For repeat cuts, a tile's side lies against this stop, which turns from parallel with the cut to 45° for diagonals. It sits on a flat tab at the end of a sliding ruler. Measure from its pivot, an 8.2 mm hole, 5.5 mm deep, in the tab's top face. The ruler's scale assumes that the stop's face lies 17 mm from the pivot, toward the cut. An M6 knob screws into the tab 24 mm from the pivot, 83° round from the direction of the cut, and must clamp the stop at any angle. The tab has angle marks outside a radius of 31.5 mm. The tile's underside is 7 mm below the tab's top, and tiles are 6 to 14 mm thick. The tiler pushes them up by hand with about 50 N. Needed: 8,000 a year.

The stop needs a long straight face, a pivot and a curved slot, all in a flat shape, so it is die cast in aluminium A380 and tumbled.

The face is 236 mm long, enough to line up a large tile by its side. It reaches down to 6 mm below the tab's top, 1 mm clear of the pads, and so meets 5 mm of the edge of the thinnest tile.

A tapered pin, 8 mm at its root and 3 mm long, is cast on the underside and turns in the tab's hole, which saves a pivot screw. The knob passes through a curved slot, 6.4 mm wide, at 24 mm radius. The slot's ends meet the stud at 0° and at 45°, so the two usual settings need no reading; between them, a groove at the heel points to the marks.

The plate is 4 mm thick and parts along its underside. The blade steps down 3 mm from the heel.

The model, in CadQuery:

```python
"""Side stop."""

from math import degrees, radians, tan

import cadquery as cq

TAP_M6 = 6
TICK_W = 0.4
TICK_DEPTH = 0.25
STOP_PIN = 8
STOP_SLOT_R = 24
STOP_KNOB_ANGLE = 83
STOP_SWING = 45
DIAL_R = 31.5
DIAL_ZERO = 130
STOP_FACE, STOP_HEEL, STOP_TIP, STOP_T, STOP_SKIRT = -17, -20, 216, 4, 6
STOP_PLAN = [(STOP_HEEL, STOP_FACE, 1), (STOP_TIP, STOP_FACE, 1), (STOP_TIP, -12.5, 1), (190, -6, 60), (47, -6, 35), (28, 11, 20), (19, 34, 12), (STOP_HEEL, 34, 5)]
BLADE_RAMP, BLADE_DROP, BLADE_ROOT = (24, 48), 3, [(20, -30), (20, -6), (40, 10), (230, 10), (230, -30)]
STUD_PLAY = 0.2
STUD_SLOT = TAP_M6 + 2 * STUD_PLAY


def outline(corners):
    """A face through corners (x, y), or (x, y, radius) where they are round."""
    points = [c[:2] for c in corners]
    face = cq.Sketch().polygon([*points, points[0]])
    for x, y, radius in [c for c in corners if len(c) == 3]:
        face = face.vertices(cq.selectors.NearestToPointSelector((x, y, 0))).fillet(radius).reset()
    return face


def tick(length):
    """A V-groove that runs from the origin toward -x."""
    return (
        cq.Workplane("YZ")
        .polyline([(0, -TICK_DEPTH), (TICK_W / 2, 0), (-TICK_W / 2, 0)])
        .close()
        .extrude(-length)
    )


stop = cq.Workplane("XY").placeSketch(outline(STOP_PLAN)).extrude(STOP_T, taper=2)

# the blade steps down from the heel
start, end = BLADE_RAMP
step = outline([(start, STOP_T), (end, STOP_T - BLADE_DROP, 20), (STOP_TIP, STOP_T - BLADE_DROP), (STOP_TIP, STOP_T)])
stop = stop.cut(cq.Workplane("XZ").placeSketch(step).extrude(STOP_TIP, both=True))

root = outline(STOP_PLAN).polygon([*BLADE_ROOT, BLADE_ROOT[0]], mode="i")
stop = stop.union(cq.Workplane("XY").placeSketch(root).extrude(-BLADE_DROP, taper=2))

# the face that the tile lies against
skirt = outline([(STOP_HEEL, STOP_FACE, 1), (STOP_TIP, STOP_FACE, 1), (STOP_TIP, STOP_FACE + 3.5, 1), (STOP_HEEL, STOP_FACE + 3.5, 1)])
stop = stop.union(cq.Workplane("XY").placeSketch(skirt).extrude(-STOP_SKIRT, taper=2))

stop = stop.union(cq.Workplane(obj=cq.Solid.makeCone(STOP_PIN / 2 - 0.1, STOP_PIN / 2, 3, pnt=cq.Vector(0, 0, -3))))

# the slot's ends meet the stud at square and at 45 degrees
play = degrees(STUD_PLAY / STOP_SLOT_R)
first, last = STOP_KNOB_ANGLE - STOP_SWING + play, STOP_KNOB_ANGLE - play
bottom = STUD_SLOT / 2
top = bottom + STOP_T * tan(radians(4))
slot = (
    cq.Workplane("XZ")
    .polyline([(STOP_SLOT_R - bottom, 0), (STOP_SLOT_R + bottom, 0), (STOP_SLOT_R + top, STOP_T), (STOP_SLOT_R - top, STOP_T)])
    .close()
    .revolve(last - first, (0, 0), (0, 1))
    .rotate((0, 0, 0), (0, 0, 1), first)
)
slot_end = cq.Workplane(obj=cq.Solid.makeCone(bottom, top, STOP_T, angleDegrees=180))
for turn, angle in [(180, first), (0, last)]:
    slot = slot.union(
        slot_end.rotate((0, 0, 0), (0, 0, 1), turn)
        .translate((STOP_SLOT_R, 0, 0))
        .rotate((0, 0, 0), (0, 0, 1), angle)
    )
stop = stop.cut(slot)

# the protractor's index
index = tick(8).translate((DIAL_R, 0, STOP_T)).rotate((0, 0, 0), (0, 0, 1), DIAL_ZERO)
stop = stop.cut(index)

result = stop
```
